Metering accuracy in our resin pump comes down to this gear, the driving one of a pair. It should help the pump deliver 1 mL a turn. Datum: its own axis.

It runs in a pocket 8.00 mm deep and 22.08 across, between two ground steel faces. Its partner, with the same number of teeth, turns on an axis 20 mm away. The shaft is 7.98 in diameter and carries a key 2 wide and 6 long, rounded at both ends, standing 0.8 above the shaft at the pocket's middle.

Speed is up to 150 rpm, with pressure up to 25 bar across the mesh. If the pump jams, the motor can put 2.2 N m into the shaft. It is wetted by resin or amine hardener. Each machine has two pumps, so we need 400 a year.

Axes 20 mm apart and a pocket of 22.08 mm lead to module 1 with 20 teeth. The tip circle is then 22 mm and runs 0.04 mm from the wall, and 20 teeth are enough to avoid undercut. With a width of 7.96 mm the pair moves 2π x 20 x 7.96 = 1,000 mm³ a turn. That width also leaves 0.02 mm at each face, small enough to limit leakage.

In a jam the tooth force is 2.2 N m / 10 mm = 220 N. With a form factor of about 0.32 that bends a tooth at 86 MPa, which is low for 42CrMo4. Hardening is there for wear.

The keyway is broached right through, 1 mm deep into the hub, so 3.75 mm stays under the tooth roots. The blank is turned, hobbed, broached and hardened. Bore, tips and faces are ground last, since they set the clearances. Teeth are thinned by 0.08 mm for backlash.

CAD program (build123d, mm):

```python
"""Drive gear."""

import math
from build123d import *

UP = (0, 0, 1)
SIDES = (-1, 1)
SHAFT_D = 8
STACK = (0, 10, 18, 30)  # faces of front, gear and back plate
MODULE, GEAR_TEETH, BACKLASH, GEAR_PLAY = 1, 20, 0.08, 0.02
GEAR_Y, GEAR_TIP = MODULE * GEAR_TEETH / 2, MODULE * (GEAR_TEETH + 2)
KEY = (2, 6, 1.2)  # DIN 6885 key 2 x 2 x 6, and its depth in the shaft


def span(across, along, radius=0, mode=Mode.ADD):
    """A rectangle between two pairs of coordinates, in the open sketch."""
    with Locations((sum(across) / 2, sum(along) / 2)):
        size = abs(across[1] - across[0]), abs(along[1] - along[0])
        RectangleRounded(*size, radius, mode=mode) if radius else Rectangle(*size, mode=mode)


def both(half):
    return -half, half


def pad(across, along, heights, radius=0, mode=Mode.ADD, plane=Plane.XY):
    """A rectangle extruded between two heights over the plane."""
    with BuildSketch(plane.offset(heights[0])) as outline:
        span(across, along, radius)
    extrude(outline.sketch, heights[1] - heights[0], dir=plane.z_dir, mode=mode)


GEAR_W = STACK[2] - STACK[1] - 2 * GEAR_PLAY


def spur_gear(bore_d):
    """Involute teeth at 20 degrees, in the open part."""
    angle = math.radians(20)
    base, root, tip = GEAR_Y * math.cos(angle), GEAR_Y - 1.25 * MODULE, GEAR_TIP / 2
    involute = lambda a: math.tan(a) - a
    half = lambda r: (math.pi * MODULE / 2 - BACKLASH) / (2 * GEAR_Y) + involute(angle) - involute(math.acos(min(base / r, 1)))
    polar = lambda r, a: (r * math.cos(a), r * math.sin(a))
    step, radii = 2 * math.pi / GEAR_TEETH, [base + (tip - base) * k / 4 for k in range(5)]
    with BuildSketch() as wheel:
        with BuildLine():
            for k in range(GEAR_TEETH):
                a, foot = k * step, root + 0.4 * MODULE
                for s in SIDES:
                    Spline([polar(r, a + s * half(r)) for r in radii])
                    Line(polar(foot, a + s * half(base)), polar(base, a + s * half(base)))
                Line(polar(tip, a - half(tip)), polar(tip, a + half(tip)))
                ThreePointArc(polar(foot, a + half(base)), polar(root, a + step / 2), polar(foot, a + step - half(base)))
        make_face()
        Circle(bore_d / 2, mode=Mode.SUBTRACT)
    extrude(wheel.sketch, GEAR_W, dir=UP)


KEYWAY_TO = SHAFT_D / 2 - KEY[2] + KEY[0] + 0.2
DRIVE_BORE = SHAFT_D

with BuildPart() as p:
    spur_gear(DRIVE_BORE)
    pad((0, KEYWAY_TO), both(KEY[0] / 2), (0, GEAR_W), mode=Mode.SUBTRACT)

result = p.part
```
